The pin you are to design holds a hydraulic counterbalance's rod eye in a cast fork on a robot's arm. Depths count from the machined outer face of the fork, which lies in a recess 72 mm across.

The bore is 46 mm wide down to 73.5 mm and 40 mm from there to its blind end at 130 mm; there is gear oil behind the end wall. Round the bore, four M6 threads, evenly spaced on a circle of 58 mm, go through the outer cheek. The fork's gap runs from about 14 to 65 mm. In it sits the rod eye's bearing: bore 40, width 38, middle at 40 mm. A loose ring on the step at 73.5 mm backs the bearing up to 59.5 mm.

The rod pulls with 52 kN and the eye swings with every move. The pin must not turn or wander, and a fitter must be able to get it out years later. One per robot, 1,000 a year.

The bore's two diameters suggest a stepped pin: 46 mm through the outer cheek, down to 20.5 mm, then 40 mm to a depth of 128. The shoulder between them locates the bearing's inner ring, with 0.5 mm of play.

Taken as a point load between the middles of the two seats, 33 and 61 mm away, 52 kN bends the pin with 52 × 33 × 61 / 94 = 1,110 N m. On 6.3 cm³ that is about 177 MPa, far below the yield of quenched and tempered 42CrMo4.

A head 70 × 6 mm lies in the recess, and four M6 screws through it stop the pin from turning or wandering.

Because the bore is blind, air would be trapped as the tight pin goes in. An 8 mm hole right through lets it out. Its outer end is tapped M12 × 1.5, 20 mm deep, for a puller. The pin is turned from bar and ground on both seats; it stays bare, under a film of grease.

The model, in CadQuery:

```python
"""Eye pin. The fork's machined outer face is z = 0; the head lies above it, and depths run toward -z.

EAR_FACE and BALANCER_Y are places on the robot's arm, not on the pin."""

import cadquery as cq

PRESS = 0.02
LEAD_IN = 0.5
PITCH = 1.5
CLEARANCE = 6.6

BALANCER_Y = -265
PIN_D = 40
PIN_LENGTH = 130
EAR_FACE = -305
EAR_RECESS_D = 72
EAR_STEP_D = 46  # takes the pin's shoulder in the outer cheek, and the spacer in the inner one
EAR_THREADS_D = 58
EYE_BEARING = 38  # sealed, C0 116 kN for a pull of 52 kN at most
EYE_PLAY = 0.5
EYE_SHOULDER = BALANCER_Y - EAR_FACE - EYE_BEARING / 2 - EYE_PLAY
HEAD = 6
PULLER_THREAD_D, PULLER_THREAD_DEPTH = 12, 20  # draws the pin for service; a screw plug keeps it clean
EYE_PIN_VENT_D = 8


def make_eye_pin():
    start = 2 - PIN_LENGTH
    pin = (
        cq.Workplane("XY", origin=(0, 0, start))
        .circle((PIN_D + PRESS / 2) / 2)
        .extrude(-EYE_SHOULDER - start)
        .faces(">Z")
        .workplane()
        .circle((EAR_STEP_D + PRESS / 2) / 2)
        .extrude(EYE_SHOULDER)
        .faces(">Z")
        .workplane()
        .circle((EAR_RECESS_D - 2) / 2)
        .extrude(HEAD)
    )
    # both ends chamfered
    pin = pin.faces("<Z or >Z").edges().chamfer(LEAD_IN)

    pin = (
        pin.faces(">Z")
        .workplane(origin=(0, 0, 0))
        .polarArray(EAR_THREADS_D / 2, 0, 360, 4)
        .hole(CLEARANCE, HEAD)
    )

    # Blind threads are drilled three pitches deeper.
    return (
        pin.faces(">Z")
        .workplane(origin=(0, 0, 0))
        .hole(PULLER_THREAD_D, PULLER_THREAD_DEPTH)
        .faces(">Z")
        .workplane(origin=(0, 0, 0))
        .hole(PULLER_THREAD_D - PITCH, PULLER_THREAD_DEPTH + 3 * PITCH)
        .faces(">Z")
        .workplane(origin=(0, 0, 0))
        .hole(EYE_PIN_VENT_D)
    )


result = make_eye_pin()
```
